A small two-wheeled classroom robot is built on two flat plates, one above the other. Design one plate that serves in both places; 10,000 are needed a year.

Datum: plate centre, x left, y back, in mm.

- Wheels: 42 diameter, 18 wide, centred at x ±40.5, axle 5 below the lower plate.
- M3 screws:
  - pillars (±46, −29), (±46, 31)
  - sensor base (±13.5, −49), (±13.5, −18)
  - casters (±19, ±49)
  - floor sensors (0, −24.5), (±11, −24.5)
  - motor driver (24.5, 15), (−19.5, −37)
  - controller (30, 47.3), (−16.9, 7.4), (−20.8, 35.1)
  - receiver (−36.5, −42)
- 2.9 tapping screws, from below: cell holder (±26, 43).
- M2 screws: motor clamps (±22, ±10).
- Plugs of 15.2 x 2.5 pass near (0, 21), and of 7.6 x 2.5 near (0, −12).
- Fit inside a 140 circle.
- Bear 10 N at any edge.
- Indoor use, handled by pupils.

Everything asked for is a hole in a flat plate, so I laser-cut it from 3 mm cast acrylic, with no tool to pay off. A 120 mm disc holds the pattern and has no corners to catch.

The wheel windows are 22 x 44, which leaves 2 mm beside each tyre. Their corners have a 1 mm radius, because acrylic cracks at sharp ones. M3 holes and the cell holder's are 3.4 and M2 holes 2.4; the receiver's is 4. At front and back, 10 mm slots take the caster screws at ±19, and the front ones also take the sensor base at ±13.5.

The plugs pass through slots of 22 x 4 and 9 x 4. The weakest place is the strip outside each window, 4.3 mm wide at the corners. With 10 N at its middle, the stress is about (10 × 44/8)/(4.3 × 3²/6) = 9 MPa, which acrylic bears. The driver's holes are mirrored, and there are some spare holes.

The model, in CadQuery:

```python
"""Deck."""

import cadquery as cq

M3_WIDE, M2_WIDE = 3.4, 2.4  # ISO 273 medium, for cut and pressed sheet
WHEEL_X = 40.5
EAR_X = 22
EAR_Y = 10
DECK_D, DECK_T = 120, 3
WINDOW_W, WINDOW_L, WINDOW_R, CUT_R = 22, 44, 1, 0.4  # square corners are rounded, since acrylic cracks at them
PILLAR_X, PILLAR_YS = 46, (-29, 31)
SLOT_X, SLOT_L = 16, 10
CASTER_Y = 49
CORNER_HOLE, CORNER_HOLE_D = (36.5, -42), 4  # the front right one takes the infrared receiver
ROW_Y, ROW_PITCH, SPARE_D = -42.5, 11, 3
SPARE_HOLE = (25, -19)
LEAD_SLOTS = ((0, 21, 22, 4), (0, -12, 9, 4))  # x, y, long, wide: the ribbons' plugs pass
HOLDER_Y = 43
HOLDER_SCREW_X = 26
DRIVER_XY = (2.5, -11)
DRIVER_HOLE = (22, 26)
UNO_XY = (43.5, 51.8)
UNO_TURN = 188
UNO_SCREWS = ((13.97, 2.54), (66.04, 35.56), (66.04, 7.62))
FLOOR_Y = -24.5
PAN_Y = -38
BASE_SHIFT = 4.5
BASE_HOLES = [(x, BASE_SHIFT + y) for x in (13.5, -13.5) for y in (-15.5, 15.5)]
SIDES = (1, -1)
UNO_AT = cq.Location((*UNO_XY, 0), (0, 0, 1), UNO_TURN)


def plan(at, x=0, y=0):
    return (at * cq.Location((x, y, 0))).toTuple()[0][:2]


def both(x, y):
    return [(x, y), (-x, y)]


PILLARS = [xy for y in PILLAR_YS for xy in both(PILLAR_X, y)]
HEAD_PILLARS = [(x, PAN_Y + y) for x, y in BASE_HOLES]
FLOOR_PILLARS = [(k * ROW_PITCH, FLOOR_Y) for k in (1, 0, -1)]
SADDLE_SCREWS = [(s * EAR_X, y) for s in SIDES for y in (EAR_Y, -EAR_Y)]
HOLDER_SCREWS = both(HOLDER_SCREW_X, HOLDER_Y)
DRIVER_SCREWS = [(DRIVER_XY[0] + s * DRIVER_HOLE[0], DRIVER_XY[1] + s * DRIVER_HOLE[1]) for s in (-1, 1)]
UPPER_SCREWS = [plan(UNO_AT, *xy) for xy in UNO_SCREWS]
DECK_HOLES = {
    M3_WIDE: [*PILLARS, *HEAD_PILLARS[1::2], *FLOOR_PILLARS, *(xy for screw in DRIVER_SCREWS for xy in both(*screw)), *UPPER_SCREWS, *HOLDER_SCREWS],
    M2_WIDE: SADDLE_SCREWS,
    SPARE_D: [(k * ROW_PITCH, ROW_Y) for k in (-1, 0, 1)] + both(*SPARE_HOLE),
    CORNER_HOLE_D: [xy for s in SIDES for xy in both(CORNER_HOLE[0], s * CORNER_HOLE[1])],
}
DECK_OPENINGS = [*((s * SLOT_X, y, SLOT_L, M3_WIDE, CUT_R) for s in SIDES for y in (-CASTER_Y, CASTER_Y)), *((*slot, CUT_R) for slot in LEAD_SLOTS),
                 *((s * WHEEL_X, 0, WINDOW_W, WINDOW_L, WINDOW_R) for s in SIDES)]

deck = cq.Workplane("XY").circle(DECK_D / 2).extrude(DECK_T)
for x, y, across, along, corner in DECK_OPENINGS:
    opening = cq.Workplane("XY").box(across, along, DECK_T, centered=(True, True, False)).edges("|Z").fillet(corner)
    deck = deck.cut(opening.translate((x, y, 0)))
for d, places in DECK_HOLES.items():
    deck = deck.faces(">Z").workplane(origin=(0, 0, 0)).pushPoints(places).hole(d)

result = deck
```
